- Carries one end of a gas spring that balances a robot's arm. The spring's eye rocks on it with every cycle.
- Load: 25 kN across the pin, always pushing.
- Datum: the machined face of a cast boss, 108 mm across, with a blind 50 mm bore 58 deep and six M8 threads on a 76 mm circle.
- Outward from that face: the eye's near side at 18 mm; its bearing, 40 mm bore, from 25 to 53 mm.
- A round keeper plate clamps the bearing's inner ring from outside, with two M6 screws 20 mm apart.
- The boss can be reached from the spring's side only.
- 2,000 a year.

With the boss open on one side only, the pin can't be drawn up from behind. It gets a flange, held by six M8 from the spring's side, and a plain 50 mm shank nearly 55 long that carries the bending.

The spring pushes 39 mm out from the boss: 25 kN × 39 mm = 975 N m, or 79 MPa in the 50 mm section at the face. At the foot of the 40 mm journal it is 56 MPa. 42CrMo4 bar carries that without hardening, so the pin is simply turned, drilled and ground on shank and journal.

The flange is 98 mm across and 14 thick. That leaves 4 mm to the moving eye and lets the screw heads sink in. A 56 mm collar then brings the bearing out to 25 mm and gives its ring a shoulder. The journal ends 0.3 mm short of the ring, so the keeper clamps the ring and not the pin.

CAD program (build123d, mm):

```python
"""Spring pin."""

import math
from types import SimpleNamespace as Sizes
from typing import NamedTuple
from build123d import *

class Eye(NamedTuple):
    """A circle that an outline wraps."""
    x: float
    y: float
    r: float


class Seat(NamedTuple):
    """A face machined `faced` across, and its bores (diameter, depth), each with a lead-in."""
    at: tuple
    out: tuple
    faced: float
    bores: tuple = ()
    clear: float = 8


class Flat(NamedTuple):
    """An oblong machined face."""
    at: tuple
    out: tuple
    length: float
    width: float
    clear: float = 8


class Holes(NamedTuple):
    """Like holes in one face; sink is a counterbore (diameter, depth)."""
    spots: list
    out: tuple
    d: float
    depth: float
    pitch: float = 0
    sink: tuple = ()
    through: bool = False
    reamed: bool = False


class Groove(NamedTuple):
    """A zeroing groove, milled into a face from start to end."""
    start: tuple
    end: tuple
    out: tuple
    depth: float = 3


class Slot(NamedTuple):
    """A blind slot whose flanks fit a dowel, with a lead-in; start and end are the middles of its round ends."""
    start: tuple
    end: tuple
    out: tuple
    width: float
    depth: float


class Round(NamedTuple):
    """A turned piece from z = start up: the steps (diameter, to z[, chamfer]) of its outside and of its bore."""
    start: float
    outside: list
    inside: list = ()


def facing(at, out, along=None):
    """The place at a point whose Z looks along out."""
    return Location(Plane(at, x_dir=along or (AHEAD if not Vector(out).X else LEFT if not Vector(out).Y else UP), z_dir=out))


def polar(radius, angle):
    return radius * math.cos(math.radians(angle)), radius * math.sin(math.radians(angle))


def spots(at, out, offsets):
    return [tuple((facing(at, out) * Pos(*offset)).position) for offset in offsets]


def ring(at, out, circle, count, start=0):
    return spots(at, out, [polar(circle / 2, start + 360 * k / count) for k in range(count)])


def tapped(where, out, d, depth, pitch=0, through=False):
    return Holes(where, out, d, depth, pitch or COARSE[d], through=through)


def sunk(where, out, d, depth, deep=0):
    """Clearance holes for cap screws, counterbored to DIN 974."""
    return Holes(where, out, CLEARANCE[d], depth, sink=(CAP_HEADS[d][0] + (2 if d > 6 else 1), deep or d + HEAD_SINK))


UP = (0, 0, 1)
LEFT = (0, 1, 0)
AHEAD = (1, 0, 0)
DRAFT = 1.5
LEAD_IN = 1
HEAD_SINK = 0.5
GRIP = 0.02
PRESS, NIP = 0.06, 0.3  # a pressed pin's interference, and how far its end stays under what its keeper clamps
COARSE = {3: 0.5, 4: 0.7, 5: 0.8, 6: 1, 8: 1.25, 10: 1.5, 12: 1.75, 16: 2, 20: 2.5}
CLEARANCE = {3: 3.4, 4: 4.5, 5: 5.5, 6: 6.6, 8: 9, 10: 11, 12: 13.5, 16: 17.5, 20: 22}
CAP_HEADS = {3: (5.5, 2.5), 4: (7, 3), 5: (8.5, 4), 6: (10, 5), 8: (13, 6), 10: (16, 8), 12: (18, 10), 16: (24, 14), 20: (30, 17)}  # ISO 4762: head, key
SPRING_PIVOT = Sizes(name="Spring", bore=40, od=80, width=28, eye=44, lip=7, seal=(56, 80, 8), seat=50, seat_length=55, collar=56, stand=25, screws=20)  # 22208 inside
SPRING_FLANGE = Sizes(d=98, t=14, bolts=(76, 6, 30), screw=8, boss=54)  # holds a spring's pin on its boss
ZERO_KEY = 6


def pin_end(pivot):
    return pivot.stand + pivot.width


def pin_form(pivot):
    seat = [(pivot.seat - GRIP, 0), (SPRING_FLANGE.d, SPRING_FLANGE.t)] if pivot is SPRING_PIVOT else [(pivot.seat + PRESS, 0)]
    return Round(NIP - pivot.seat_length, [*seat, (pivot.collar, pivot.stand), (pivot.bore - GRIP, pin_end(pivot) - NIP)])


def keeper_screws(pivot, z, out):
    return ring((0, 0, z), out, pivot.screws, 2)


SPRING_PIN_CUTS = [tapped(keeper_screws(SPRING_PIVOT, pin_end(SPRING_PIVOT) - NIP, UP), UP, 6, 15), sunk(ring((0, 0, SPRING_FLANGE.t), UP, *SPRING_FLANGE.bolts), UP, SPRING_FLANGE.screw, SPRING_FLANGE.t)]


def outline(corners):
    """A face in XY, drawn anticlockwise through corners (x, y, radius) and round eyes. A radius that has no room is made smaller."""
    runs = []
    for a, b in zip(corners, corners[1:] + corners[:1]):
        ra, rb = (c.r if isinstance(c, Eye) else 0 for c in (a, b))
        span = Vector(b[0] - a[0], b[1] - a[1])
        lean = math.atan2(span.Y, span.X) - math.asin((rb - ra) / span.length)
        way, out = Vector(math.cos(lean), math.sin(lean)), Vector(math.sin(lean), -math.cos(lean))
        runs.append((Vector(*a[:2]) + out * ra, Vector(*b[:2]) + out * rb, way))
    joints = list(zip(corners, runs[-1:] + runs, runs))
    cuts = [0 if isinstance(c, Eye) or len(c) < 3 else c[2] * math.tan(math.radians(a[2].get_angle(b[2])) / 2) for c, a, b in joints]
    room = [((end - start).length - 0.5) / (p + q + 1e-9) for (start, end, _), p, q in zip(runs, cuts, cuts[1:] + cuts[:1])]
    cuts = [cut * min(1, room[k - 1], room[k]) for k, cut in enumerate(cuts)]
    bends = [(a[1] - a[2] * cut, a[2], b[0] + b[2] * cut) for (_, a, b), cut in zip(joints, cuts)]
    edges = []
    for (start, way, end), (onward, _, _) in zip(bends, bends[1:] + bends[:1]):
        edges += [Edge.make_tangent_arc(start, way, end)] if (end - start).length > 1e-6 else []
        edges.append(Edge.make_line(end, onward))
    return Face(Wire(edges))


def boss(face, way, edge=0, draft=DRAFT):
    """A face raised along a vector, with draft and a rounded top edge."""
    root = Plane(face.center(), z_dir=way)
    solid = Solid.extrude(face, way)
    if draft:
        solid = solid.draft([f for f in solid.faces() if abs(f.normal_at().dot(root.z_dir)) < 0.5], root, draft)
    return solid.fillet(edge, solid.faces().sort_by(Axis(root.origin, way))[-1].edges()) if edge else solid


def plan_boss(face, root, top, edge=0, draft=DRAFT):
    """A plan raised from z = root to z = top."""
    return boss(Plane.XY.offset(root) * face, (0, 0, top - root), edge, draft)


def section(profile):
    """Half a section about Z from corners (radius, z[, fillet])."""
    return Plane.XZ * outline(profile)


def turned(profile):
    return Solid.revolve(section(profile), 360, Axis.Z)


def contour(start, steps, side):
    """The corners (radius, z) of a turned outside (side 1) or bore (side -1), with a chamfer on each edge that stands out."""
    corners, low = [], start
    for k, (d, high, *edge) in enumerate(steps):
        r, ends = d / 2, []
        for z, way, neighbour in ((low, 1, steps[k - 1:k]), (high, -1, steps[k + 1:k + 2])):
            stands = side * (d - neighbour[0][0]) / 2 if neighbour else r
            c = min(*edge or [LEAD_IN], stands / 2) if r and stands > 0 else 0
            ends += [(r - side * c, z), (r, z + way * c)][::way] if c else [(r, z)]
        corners, low = corners + ends, high
    return corners


def round_section(form):
    bore = form.inside or [(0, form.outside[-1][1])]
    return section(contour(form.start, form.outside, 1) + contour(form.start, bore, -1)[::-1])


def hole_form(holes):
    """One hole along -Z: counterbore, thread, and the drilling under it."""
    r, core = holes.d / 2, (holes.d - holes.pitch) / 2
    if holes.pitch and not holes.through:
        bottom = -holes.depth - 3 * holes.pitch
        return turned([(0, bottom - core * math.tan(math.radians(20))), (core, bottom), (core, -holes.depth), (r, -holes.depth), (r, 0.5), (0, 0.5)])
    if holes.reamed:
        return turned([(0, -holes.depth - 1 - r * math.tan(math.radians(20))), (r - 0.1, -holes.depth - 1), (r - 0.1, -holes.depth), (r, -holes.depth), (r, 0.5), (0, 0.5)])
    wide, deep = holes.sink or (holes.d, 0)
    return turned([(0, -holes.depth - 0.5), (r, -holes.depth - 0.5), *([(r, -deep), (wide / 2, -deep)] if deep else []), (wide / 2, 0.5), (0, 0.5)])


def seat_form(seat):
    profile, top = [(0, seat.clear), (seat.faced / 2, seat.clear), (seat.faced / 2, 0)], 0
    for d, depth in seat.bores:
        profile += [(d / 2 + LEAD_IN, -top), (d / 2, -top - LEAD_IN), (d / 2, -depth)]
        top = depth
    return turned([*profile, (0, -top)][::-1])


def machine(cuts):
    """Takes faces, seats and holes out of the part that is being built."""
    tools = []
    for cut in cuts:
        if isinstance(cut, Seat):
            tools.append(facing(cut.at, cut.out) * seat_form(cut))
        elif isinstance(cut, Flat):
            tools.append(facing(cut.at, cut.out) * Solid.extrude(Face.make_rect(cut.length, cut.width), (0, 0, cut.clear)))
        elif isinstance(cut, Groove):
            run = Vector(cut.end) - Vector(cut.start)
            tools.append(facing(cut.start, cut.out, run) * plan_boss(outline([Eye(x, 0, ZERO_KEY / 2) for x in (0, run.length)]), -cut.depth, 1, draft=0))
        elif isinstance(cut, Slot):
            run = Vector(cut.end) - Vector(cut.start)
            form = outline([Eye(x, 0, cut.width / 2) for x in (0, run.length)])
            tools.append(facing(cut.start, cut.out, run) * plan_boss(form, -cut.depth, -LEAD_IN, draft=0).fuse(plan_boss(form, -LEAD_IN, LEAD_IN, draft=-45)))
        else:
            form = hole_form(cut)
            tools += [facing(spot, cut.out) * form for spot in cut.spots]
    add(tools, mode=Mode.SUBTRACT)


form = pin_form(SPRING_PIVOT)
cuts = SPRING_PIN_CUTS

with BuildPart() as piece:
    revolve(round_section(form), Axis.Z)
    machine(cuts)

result = piece.part
```
